- Joins the end of a motor winding to a circuit board, and helps to hold the two together.
- Datum: the board's face towards the winding.
- Board 0.8 thick, with a plated hole of 0.7.
- A nylon post is moulded round the other end. It starts 1.2 above the datum and is 2.2 high, 2.4 wide and about 1.35 deep.
- The 0.15 copper wire is wrapped and soldered in the free 1.2 between them.
- Behind the board, a plastic wall lies 2.7 below the datum. Behind two of a fan's four pins it is open, with a slot for the fan's insulated lead.
- Carries 0.27 A; the wire's tension while winding pulls on it.
- Four a fan, so 1.2 million a year.

This is wire, cut and headed, because at over a million a year nothing cheaper gives a round pin with an anchor. Brass C260 heads well, and tin makes it solder readily.

At 0.5 mm across it leaves 0.1 mm all round in the hole for solder. The current density is 0.27 / 0.196 = 1.4 A/mm², so heating is no concern.

The pin is 4.2 mm long: 1.6 in the nylon, 1.2 free for the wrapped wire, 0.8 through the board and 0.6 beyond it for the solder. That leaves 1.3 mm to the wall behind.

A plain pin could slide out of the post when solder heat softens the nylon. A head of 0.8 × 0.3 mm at the buried end locks it, and still leaves about 0.25 mm of nylon at the post's thinnest side.

The model, in OpenSCAD:

```openscad
// Terminal pin. Its head anchors it in the nylon post.
//
// z = 0 is the solder end, 1.4 below the board's face towards the winding; z runs towards the winding.

$fn = 96;

PIN_D = 0.5;
PIN_L = 4.2;
PIN_HEAD_D = 0.8;
PIN_HEAD_H = 0.3;

rotate_extrude()
    polygon([
        [0, 0],
        [PIN_D / 2, 0],
        [PIN_D / 2, PIN_L - PIN_HEAD_H],
        [PIN_HEAD_D / 2, PIN_L - PIN_HEAD_H],
        [PIN_HEAD_D / 2, PIN_L],
        [0, PIN_L]
    ]);
```
